Design the piece that joins a robot's arm housing to its rolling forearm tube. Datum: the roll axis and the joint face; distances run forward.

The housing's mouth is 169 mm wide and 204 high, and the skin should run on flush. Looking forward, the mouth reaches 105 mm to the left of the roll axis and 64 to the right. Behind the joint a motor plate closes the gear room. Four M6 screws hold it to this piece: two 28 mm right of the axis, 55 above and below it, and two 50 mm left, 62 above and below. Three pinions reach in, 48.75 mm across, 62.5 mm off the axis at 0° (left) and ±79° (plus is up); their teeth end at 34 mm (0°), 23 mm (−79°) and 9.5 mm (+79°). Their motors' 14 mm shafts end at 18 mm, so the one at +79° stands 8.5 mm out of its pinion.

The roll reducer has an 85 mm body and a 107 mm flange that bears at 52 mm, with eight M5 on 96 mm. The tube's bearing, 90 mm outside and 10 wide, starts at 146 mm. An 8 mm wide seal of the same diameter goes ahead of it.

20 kg hangs 521 mm forward of the joint. Grease inside, coolant outside. 1,200 a year.

The shape goes from a broad gear room to a slim bearing seat within 168 mm, which suits a casting. I use A356, since the piece hangs on the elbow, and sand with one core.

The skin starts flush with the housing and falls in a short shoulder to a cone of 52 mm radius, about 7 mm of wall round the 90 mm seats. The shoulder is longest over the pinion that reaches furthest. The core gives each pinion its own pocket, only as deep as its teeth need, and a narrower one ahead of the +79° pinion for its motor's shaft. That leaves 6 to 14 mm of wall over the pinions, but the walls are not even: between the pockets, where the front screws and the dowels sit, the metal is some 55 mm thick, in the upper and lower corners on the right, where the two M8 screws from behind end, some 45 mm, and ahead of the 0° pocket some 35 mm. The foundry must feed and chill these lumps, or they shrink porous and may leak.

The bearing and seal seats and the reducer's bore are cut from the front in one clamping, so the tube's two supports line up.

Four M8 screws join it to the housing. The load and the forearm's own weight make about 130 N m, and over some 128 mm between upper and lower screws that is 1 kN for a pair. Two dowels fix its position.

CAD program (build123d, mm):

```python
"""Nose. x runs forward along the roll axis (axis 4) from the elbow's axis, so the joint face lies at x = 144; y points left and z up, and angles run from y toward z."""

import functools
import math
from collections import namedtuple
from build123d import *

DRAFT, STOCK, LEAD_IN = 1.5, 3, 0.5
BEARING_FIT = 0.01
SMALL_BORE = 7.985
PITCH = {3: 0.5, 4: 0.7, 5: 0.8, 6: 1, 8: 1.25, 10: 1.5, 12: 1.75}
CLEAR = {3: 3.4, 4: 4.5, 5: 5.5, 6: 6.6, 8: 9, 10: 11, 16: 18}
DRILL_POINT, MARK_POINT, TAP_RUN_OUT = 140, 118, 2.5  # degrees; pitches drilled below a thread
Servo = namedtuple("Servo", "side length flange pilot circle screw shaft shoulder reach key")
WRIST_MOTOR = Servo(60, 112, 7, 50, 70, 5, 14, 8, 30, 5)
Gear = namedtuple("Gear", "module teeth width bore key hub hub_length dish web", defaults=(0, 0, 0, 0, 0))
WRIST_PINIONS = {n: Gear(1.25, 37, 8, WRIST_MOTOR.shaft, 5, 25, hub) for n, hub in ((4, 30), (5, 19), (6, 5.5))}  # they pass through their motors' pilot bores
WRIST_WHEELS = {n: Gear(1.25, 63, 8, bore, key) for n, bore, key in ((4, 38, 6), (5, 16, 2), (6, SMALL_BORE, 2))}


def centres(*gears):
    """From the first to the last axis of a straight gear train."""
    return sum(a.module * (a.teeth + b.teeth) / 2 for a, b in zip(gears, gears[1:]))


def spot(up, level, u=0, v=0):
    return Vector(*{"X": (level, u, v), "Y": (u, level, v), "Z": (u, v, level)}[up[-1]])


def sign(up):
    return -1 if up[0] == "-" else 1


def plane(up, level, u=0, v=0):
    return Plane(spot(up, level, u, v), x_dir=(0, 1, 0) if up[-1] == "X" else (1, 0, 0), z_dir=spot(up, sign(up)))


def on(up, level, u=0, v=0, turn=0):
    return plane(up, level, u, v).location * Rot(0, 0, turn)


def polar(radius, angle, centre=(0, 0)):
    return centre[0] + radius * math.cos(math.radians(angle)), centre[1] + radius * math.sin(math.radians(angle))


def bolt_circle(d, count, first=0, centre=(0, 0)):
    return [polar(d / 2, first + 360 * k / count, centre) for k in range(count)]


def both(*points):
    """Each point and its mirror image across the first coordinate's axis."""
    return [(u, side * v, *rest) for u, v, *rest in points for side in ((1, -1) if v else (1,))]


def inset(circles, by):
    return [(u, v, r - by) for u, v, r in circles]


def on_rim(circle, by, *angles):
    return [polar(circle[2] - by, angle, circle) for angle in angles]


def arcs(circles):
    """A band stretched round circles (u, v, r): each circle that it touches, with the angles between which it does."""
    here, angle, found = max(circles, key=lambda c: polar(1, 0.7)[0] * c[0] + polar(1, 0.7)[1] * c[1] + c[2]), 0.7, []
    while True:
        turns = [((math.degrees(math.atan2(c[1] - here[1], c[0] - here[0]) - math.acos((here[2] - c[2]) / far)) - angle - 1e-7) % 360 + 1e-7, c)
                 for c in circles if (far := math.dist(c[:2], here[:2])) > abs(here[2] - c[2])]
        if not turns:
            return [(here, 0, 360)]
        turn, after = min(turns)
        if angle + turn > 360.7:
            return [(here, angle - 360, found[0][2])] + found[1:]
        found.append((here, angle, angle + turn))
        here, angle = after, angle + turn


def outline(circles):
    """The sketch inside that band."""
    bends = arcs(circles)
    with BuildSketch() as sketch:
        if len(bends) == 1:
            with Locations(Location(bends[0][0][:2], 37)):
                Circle(bends[0][0][2])
        else:
            with BuildLine():
                for (c, a, b), (after, _, _) in zip(bends, bends[1:] + bends[:1]):
                    ThreePointArc(*on_rim(c, 0, a, (a + b) / 2, b))
                    Line(*on_rim(c, 0, b), *on_rim(after, 0, b))
            make_face()
    return sketch.face()


def slab(circles, axis, start, end, edge=0, draft=DRAFT):
    """A body with that outline at start, which narrows by its draft toward end, where its edge is rounded."""
    face = plane(("+" if end > start else "-") + axis, start)
    with BuildPart() as body:
        extrude(outline([(*tuple(face.to_local_coords(spot(axis, start, u, v)))[:2], r) for u, v, r in circles]), abs(end - start), dir=(0, 0, 1), taper=draft)
        if edge:
            fillet(body.faces().sort_by(Axis.Z)[-1].edges(), edge)
    return body.solid().moved(face.location)


def revolved(points, place=Location()):
    """A round body from its half section (r, z)."""
    with BuildPart() as body:
        with BuildSketch(Plane.XZ):
            Polygon(*points, align=None)
        revolve(axis=Axis.Z)
    return body.solid().moved(place)


Cut = namedtuple("Cut", "kind up level at d depth rise cored pitch", defaults=(0, 0, 0, 0, 0))


def cutter(cut):
    """What one hole takes away, with its mouth at the origin."""
    r, top = cut.d / 2, cut.rise
    if cut.kind == "tap":
        pitch = cut.pitch or PITCH[cut.d]
        core, deep = round(cut.d - pitch + 0.01, 1) / 2, cut.depth + TAP_RUN_OUT * pitch
        side = [(r, top), (r, -cut.depth), (core, -cut.depth), (core, -deep), (0, -deep - core / math.tan(math.radians(DRILL_POINT / 2)))]
    elif cut.kind in ("drill", "mark"):
        side = [(r, top), (r, -cut.depth), (0, -cut.depth - r / math.tan(math.radians((MARK_POINT if cut.kind == "mark" else DRILL_POINT) / 2)))]
    elif cut.kind == "ream":
        core, deep = r - 0.1, cut.depth + 1
        side = [(r + LEAD_IN, 0), (r, -LEAD_IN), (r, -cut.depth), (core, -cut.depth), (core, -deep), (0, -deep - core / math.tan(math.radians(DRILL_POINT / 2)))]
    elif cut.kind == "seat":
        side = [(r + LEAD_IN, 0), (r, -LEAD_IN), (r, -cut.depth), (0, -cut.depth)]
    else:
        side = [(r, top), (r, -cut.depth), (0, -cut.depth)]
    return revolved([(0, side[0][1])] + side)


def mouths(cut, lift=0):
    return [on(cut.up, cut.level + sign(cut.up) * lift, *point) for point in cut.at]


def machine(cuts):
    """Takes the features out of the part that is being built."""
    holes = []
    for cut in cuts.values():
        if cut.kind in ("face", "pocket", "slot"):
            way = sign(cut.up)
            add(slab(inset(cut.at, -2 * (cut.kind == "face")), cut.up[1], cut.level - way * cut.depth, cut.level + way * (cut.rise + 0.5), draft=0), mode=Mode.SUBTRACT)
        else:
            tool = cutter(cut)
            holes += [tool.moved(place * Rot(0, 0, 23)) for place in mouths(cut)]
    if holes:
        add(holes, mode=Mode.SUBTRACT)


def flat(up, level, circles, rise=STOCK, rim=0):
    """A milled face; with rim, only a band so wide along the outline is metal."""
    return Cut("face", up, level, circles, d=rim, rise=rise)


def oil_ports(up, level, points, wall, rise=2, name="oil"):
    """Seats for DIN 908 M10 x 1 plugs."""
    return {f"{name} plug seats": Cut("bore", up, level, points, 17, 0, rise), f"{name} ports": Cut("tap", up, level, points, 10, wall + 2, pitch=1)}


def zero_mark(up, level, *points):
    """A dimple that lines up with one on the next link when their axis stands at 0."""
    return Cut("mark", up, level, list(points), 3, 1, 2)


HOUSING_SECTION = both((-34, 71, 30), (0, 62, 40), (37, 33, 68))  # at the joint with the nose
CREST_X, CREST_RISE, BELLY_X, BELLY_DROP = -90, 18, 40, 3  # behind that joint the back and the belly swell
PLATE_X = 132
PLATE_T = 12
NOSE_X = PLATE_X + PLATE_T
NOSE_TIES = both((-51, 60))
NOSE_SCREWS = both((78, 68))
NOSE_DOWELS = both((66, 47))


def housing_section(x):
    rise, drop = (swell * (1 - ((max(x, least) - at) / (NOSE_X - at)) ** 2) for at, swell, least in ((CREST_X, CREST_RISE, x), (BELLY_X, BELLY_DROP, CREST_X)))
    return [(y, z + (rise if z > 0 else -drop), r) for y, z, r in HOUSING_SECTION]


WRIST_TRAIN = {4: 0, 5: -79, 6: 79}  # the ways from axis 4 to the wrist motors: the shortest pinion lies under the back of the nose
WRIST_MOTORS = {n: polar(centres(WRIST_PINIONS[n], WRIST_WHEELS[n]), angle) for n, angle in WRIST_TRAIN.items()}
GEAR_X = {n: PLATE_X + WRIST_MOTOR.shoulder + gear.hub_length for n, gear in WRIST_PINIONS.items()}
NOSE_END, NOSE_BORE, NOSE_MOUTH, NOSE_LUG = 312, 85, 90, 20
TUBE_BEARING_X = 290
NOSE_CONE, NOSE_FADE, NOSE_SWELL, NOSE_ROWS = (72, 52), 66, {4: 68, 5: 34}, 17  # radii at both ends; length of the shoulder, and how much longer it is over these pinions
WAVE_4_X = 196
WAVE_4_FLANGE = 107
WAVE_4_CIRCLE = 96
WAVE_SCREWS = 8
MOTOR_PLATE_SCREWS = both((-28, 55), (50, 62))


def wave_screws(circle):
    return bolt_circle(circle, WAVE_SCREWS, 22.5)


NOSE_CUTS = {
    "joint face": flat("-X", NOSE_X, inset(HOUSING_SECTION, -1)),
    "flange seat": Cut("bore", "-X", WAVE_4_X, [(0, 0)], WAVE_4_FLANGE + 2, 0, WAVE_4_X - NOSE_X, 74),
    "case screws": Cut("tap", "-X", WAVE_4_X, wave_screws(WAVE_4_CIRCLE), 5, 9.3),
    "dowels": Cut("ream", "-X", NOSE_X, NOSE_DOWELS, 8, 10),
    "nose screws": Cut("drill", "-X", NOSE_X, NOSE_SCREWS, CLEAR[8], NOSE_LUG + 1),
    "nose ties": Cut("tap", "-X", NOSE_X, NOSE_TIES, 8, 17),
    "plate screws": Cut("tap", "-X", NOSE_X, MOTOR_PLATE_SCREWS, 6, 12.5),
    "mouth": flat("+X", NOSE_END, [(0, 0, 56)]),
    "main bore": Cut("seat", "+X", NOSE_END, [(0, 0)], NOSE_BORE, NOSE_END - WAVE_4_X + 1, cored=70),
    "bearing seat": Cut("seat", "+X", NOSE_END, [(0, 0)], NOSE_MOUTH - BEARING_FIT, NOSE_END - TUBE_BEARING_X, cored=NOSE_BORE - 1),
    "screw seats": Cut("bore", "+X", NOSE_X + NOSE_LUG, NOSE_SCREWS, 18, 0, 45),
    **oil_ports("+X", 181, [(15, -77)], 12, 45),
    "zero mark": zero_mark("+Y", 52.5, (NOSE_END - 5, 0)),
}


def nose_section(x):
    """The housing's skin runs on without a crease, and falls in a short shoulder to a slim cone. The shoulder is longest over pinions 4 and 5."""
    points, circles = [], housing_section(x)
    cone = NOSE_CONE[0] + (NOSE_CONE[1] - NOSE_CONE[0]) * (x - NOSE_X) / (NOSE_END - NOSE_X)
    for angle in range(0, 360, 4):
        full = min(max(u * math.cos(math.radians(angle + a)) + v * math.sin(math.radians(angle + a)) + r for u, v, r in circles) / math.cos(math.radians(a)) for a in range(-60, 61))
        fade = NOSE_FADE + sum(more * math.cos(math.radians(angle - WRIST_TRAIN[n]) / 2) ** 12 for n, more in NOSE_SWELL.items())
        share = math.cos(min(1, (x - NOSE_X + STOCK) / fade) * math.pi / 2) ** 2
        points.append(spot("X", x, *polar(min(full - (x - NOSE_X) * math.tan(math.radians(DRAFT)), cone + max(0, full - cone) * share), angle)))
    return Face(Wire([Edge.make_spline(points, periodic=True, parameters=list(range(len(points) + 1)))]))


@functools.cache
def nose_skin():
    with BuildPart() as part:
        loft([nose_section(NOSE_X - STOCK + k * (NOSE_END - NOSE_X + 2 * STOCK) / NOSE_ROWS) for k in range(NOSE_ROWS + 1)])
    return part.solid()


@functools.cache
def nose_room():
    """The gearcase and the bore."""
    with BuildPart() as room:
        add(slab([(0, 0, 52)], "X", NOSE_X - STOCK - 2, WAVE_4_X - STOCK, 3))
        for n, centre in WRIST_MOTORS.items():
            gear = WRIST_PINIONS[n]
            add(slab([(0, 0, 44 - n), (*centre, gear.module * (gear.teeth + 2) / 2 + 4)], "X", NOSE_X - STOCK - 2, GEAR_X[n] + gear.width + 3, 3))
        add(slab([(*WRIST_MOTORS[6], 13)], "X", NOSE_X, PLATE_X + WRIST_MOTOR.reach + 3, 2))
        add(slab([(0, 0, NOSE_BORE / 2 - 2.5)], "X", WAVE_4_X - 10, NOSE_END + 5, draft=1.1))
    return room.solid()


with BuildPart() as part:
    add(nose_skin())
    add(nose_room(), mode=Mode.SUBTRACT)
    machine(NOSE_CUTS)

result = part.part
```
